In a sealed electronics housing a battery pack stands upright under a rigid plastic strap. Something has to take up the space between them so that the pack doesn't rattle or knock.
- Pack: 195 g, top face 18.6 x 74 mm with rounded ends, in a shrink sleeve.
- Strap: its flat underside is 19.4 x 56 mm, centred over the pack, nominally 2 mm above it.
- The pack's height varies by up to 0.5 mm either way.
- The piece must stay on the strap while the strap is lowered over the pack by hand.
- Dry, up to about 45 °C.
- 60,000 a year.

The gap can be anything from 1.5 to 2.5 mm, so the filler must press over that whole range without loading the cells hard. Foam 3 mm thick does: it is squeezed by a sixth at the widest gap and by half at the narrowest.

I take self-adhesive sheet, which stays on the strap during assembly, and cut it on a steel-rule die. Nothing about the shape needs a mould.

The pad is 14 x 50 mm. That leaves 2.7 mm to the strap's side walls and 3 mm to its ends, room for the foam to spread and for a hand to place it a little off. Corners are rounded to 2 mm, so they don't peel as easily as sharp ones.

The model, in OpenSCAD:

```openscad
// Foam pad.

$fn = 96;

PAD_SIZE = [14, 50];
PAD_R = 2;
PAD_T = 3;

linear_extrude(PAD_T)
    offset(r = PAD_R)
        square([PAD_SIZE.x - 2 * PAD_R, PAD_SIZE.y - 2 * PAD_R], center = true);
```
